The tail of a cart's rocking arm swings up and down above the base plate. A spring presses it down, and a rubber pad ends its upward swing. Both need something above them to push against. Heights count from the plate's top.

- Tail: 8 mm thick, its top at 32 mm when level. It rises by 16.5 mm and falls by 11 mm. A spigot on it, 8 mm thick, stands up inside the spring and meets the pad at the top of the rise.
- Spring: 27 mm outside, 47 mm long when the tail is level, pressing with 42 N.
- Pad: 22 mm across and 5 mm thick, inside the spring and against the same upper seat.
- If a wheel climbs a hump beyond the arm's travel, the tail hits the pad with about 700 N.
- The plate is 8 mm aluminium and can be tapped.
- Quantity: 400 a year. Dust and some damp from the floor.

The spring's seat must lie at 32 + 47 = 79 mm, with support on both sides of the tail. That makes a hat: a crown, two legs and two feet. It is 46 mm wide inside, which leaves 9.5 mm on each side of the spring.

A hat so narrow and deep would close round a press brake's punch, so I bend it from 30 x 3 mm flat steel bar and drill the feet afterwards. The 30 mm width covers the whole spring.

The hard stop sizes the thickness. Each leg takes 350 N. The spigot is 8 mm thick, so the crown sees at most 350 N x 22.5 mm / 45 mm³ = 175 MPa, below this steel's 235 MPa. The steady 42 N hardly count.

One M5 screw holds each foot, 40 mm from the middle, where a driver passes the leg. Zinc plating covers the damp.

The part in CadQuery (millimetres):

```python
"""Stop strap."""

import cadquery as cq

SKIRT = 32  # the base plate's underside above the floor
BASE_T = 8
FLOOR = SKIRT + BASE_T  # the base plate's top
TAIL_TOP = 72
PRELOAD_L = 47
STRAP_T, STRAP_L, STRAP_IN, STRAP_HALF, STRAP_HOLES = 3, 30, 23, 48, 80  # seats the spring and carries the upper pad
STRAP_H = TAIL_TOP + PRELOAD_L - FLOOR
CLEAR = {3: 3.4, 4: 4.5, 5: 5.5, 6: 6.6}  # clearance holes

half = [
    (STRAP_HALF, 0),
    (STRAP_IN, 0),
    (STRAP_IN, STRAP_H),
]
other = [
    (STRAP_IN + STRAP_T, STRAP_H + STRAP_T),
    (STRAP_IN + STRAP_T, STRAP_T),
    (STRAP_HALF, STRAP_T),
]

strap = (
    cq.Workplane("XZ")
    .polyline([*half, *((-x, z) for x, z in half[::-1]), *((-x, z) for x, z in other[::-1]), *other])
    .close()
    .extrude(STRAP_L / 2, both=True)
)

# inner, then outer bend radii
strap = strap.edges("|Y and (not (<Z or >Z or <X or >X))").fillet(STRAP_T)
strap = strap.edges("|Y and (<Z or >Z) and (not (<X or >X))").fillet(2 * STRAP_T)

holes = (
    cq.Workplane("XY")
    .pushPoints([(-STRAP_HOLES / 2, 0), (STRAP_HOLES / 2, 0)])
    .circle(CLEAR[5] / 2)
    .extrude(STRAP_T)
)

result = strap.cut(holes)
```
